One sheet of the stator core in a small brushless motor whose rotor turns outside it.
- 56,000 a year; 28 sheets make a core 9.8 mm high.
- It is bonded on a boss of 21.96 mm with a flat 10.48 from the axis, which must set its angle.
- The rotor's 28 magnets have their inner faces at radius 20.28. The running gap should be 0.3 or less.
- It carries 24 coils, each of 12 turns of 0.56 mm wire, wound in place from outside. The coils lie between radii 13.3 and 18.9 and are up to 4.6 wide.
- The field alternates at 605 Hz in steady running, in a closed housing that sheds heat poorly.

At 605 Hz the iron loss matters, since the housing is closed. Eddy loss grows with the square of sheet thickness, so the core is built from 0.35 mm electrical steel, coated to insulate each sheet from the next. At 56,000 a year a progressive die pays.

The outside is 40 mm, which leaves a gap of 0.28 to the magnets. There are 24 teeth, one for each coil. A tooth is 1.8 wide, to leave the slot to copper, and ends in a shoe 3.9 wide that gathers the field. The openings between shoes are 1.3 mm at the rim and 1.1 at the narrowest, so 0.56 wire passes easily. Behind the slots 2.0 mm of iron closes the field's path.

The 22 mm bore has a flat at 10.5. It gives 0.02 a side for the adhesive, and every sheet lines up with the one below. Slot corners are rounded to 0.25.

The part in build123d (millimetres):

```python
"""Lamination."""

import math
from build123d import *

STATOR_D = 40
STATOR_BORE = 22
STATOR_FLAT = 10.5
SHEET_T = 0.35
SLOTS = 24
SLOT_ROOT, TOOTH_W, SHOE_R, SHOE_W, SLOT_FILLET = 13, 1.8, 19.2, 3.9, 0.25


def polar(r, angle):
    return r * math.cos(math.radians(angle)), r * math.sin(math.radians(angle))


def stator_seat(play=0):
    """The stator's bore, with the flat that clocks it."""
    with BuildSketch() as seat:
        Circle((STATOR_BORE - play) / 2)
        with Locations((0, STATOR_FLAT - play / 2)):
            Rectangle(STATOR_BORE, STATOR_BORE, align=(Align.CENTER, Align.MIN), mode=Mode.SUBTRACT)
    return seat.sketch


def slot_corners(angle=0):
    """The slot that follows the tooth at that angle, as (x, y, corner radius)."""
    side = [(SLOT_ROOT, TOOTH_W / 2, SLOT_FILLET), (SHOE_R, TOOTH_W / 2, SLOT_FILLET), (SHOE_R, SHOE_W / 2, 0), (STATOR_D / 2 + 0.5, SHOE_W / 2, 0)]
    side = [(math.hypot(x, y), math.degrees(math.atan2(y, x)), r) for x, y, r in side]
    return [(*polar(d, angle + a), r) for d, a, r in side] + [(*polar(d, angle + 360 / SLOTS - a), r) for d, a, r in side[::-1]]


with BuildSketch() as slot:
    Polygon(*[c[:2] for c in slot_corners()], align=None)
    fillet([slot.vertices().sort_by_distance((x, y, 0))[0] for x, y, r in slot_corners() if r], SLOT_FILLET)
with BuildPart() as sheet:
    with BuildSketch():
        Circle(STATOR_D / 2)
        add(stator_seat(), mode=Mode.SUBTRACT)
        with PolarLocations(0, SLOTS):
            add(slot.sketch, mode=Mode.SUBTRACT)
    extrude(amount=SHEET_T)

result = sheet.part
```
